A crawler's track is kept taut by a spring that pushes the rear wheel back. This part holds the front end of the spring's threaded rod between the track's two side plates.

- Datum: the rod's axis, midway between the plates.
- The plates' inner faces are 52.4 mm apart. Each has two 4.5 mm holes for M4 screws, 16 mm above and below the axis.
- The rod is M8 and must be adjustable along its length, then locked by a nut from behind.
- The spring pushes the rod forward with up to 980 N.
- A 128 mm wheel, nearly as wide as the gap, turns ahead. Its axis is 71 mm in front of the plates' holes.
- Wet grit and sewage.
- 120 a year.

The rod pushes at the middle and the plates hold the ends, so this is a short beam. 980 N over 52.4 mm bends it by 12.8 N m.

I make it a plain block of 6061 aluminium, milled from plate and anodised: 12 mm along the rod, 41 mm high and 52.4 mm long. At the rod's hole, 33 mm of height remains, and the stress is 12,800 / (33 x 12² / 6) = 16 MPa. The wheel's rim comes to 7 mm from the hole line, so 12 mm of thickness leaves 1 mm. A thicker block on the same centre would soon rub.

The M8 thread goes right through and uses the full 12 mm. Each end has two M4 threads, 9 mm deep, and the height leaves 4.5 mm beyond their centres. They are drilled in a jig, since they lie in the ends.

The model, in CadQuery:

```python
"""Anchor."""

import cadquery as cq

BOTH = (-1, 1)
COARSE = {4: 0.7}

PLATE_GAP = 52.4
ANCHOR_T = 12
ANCHOR_H = 41
ANCHOR_SCREW_Z = 16

SCREW_D = 4
SCREW_DEPTH = 9
SCREW_CORE = SCREW_D - COARSE[SCREW_D]
SCREW_DRILLED = SCREW_DEPTH + 2 * COARSE[SCREW_D]

# tapped hole, its core drilled deeper and ending in the drill's point
screw_hole = (
    cq.Workplane("XY")
    .polyline([
        (0, 0),
        (SCREW_D / 2, 0),
        (SCREW_D / 2, SCREW_DEPTH),
        (SCREW_CORE / 2, SCREW_DEPTH),
        (SCREW_CORE / 2, SCREW_DRILLED),
        (0, SCREW_DRILLED + 0.3 * SCREW_CORE),
    ])
    .close()
    .revolve(360, (0, 0, 0), (0, 1, 0))
    .translate((0, -PLATE_GAP / 2, 0))
)

anchor = (
    cq.Workplane("XY")
    .box(ANCHOR_T, PLATE_GAP, ANCHOR_H)
    .faces(">X")
    .workplane(origin=(0, 0, 0))
    .hole(8)
)

for k in BOTH:
    hole = screw_hole.translate((0, 0, k * ANCHOR_SCREW_Z))
    anchor = anchor.cut(hole).cut(hole.rotate((0, 0, 0), (0, 0, 1), 180))

result = anchor
```
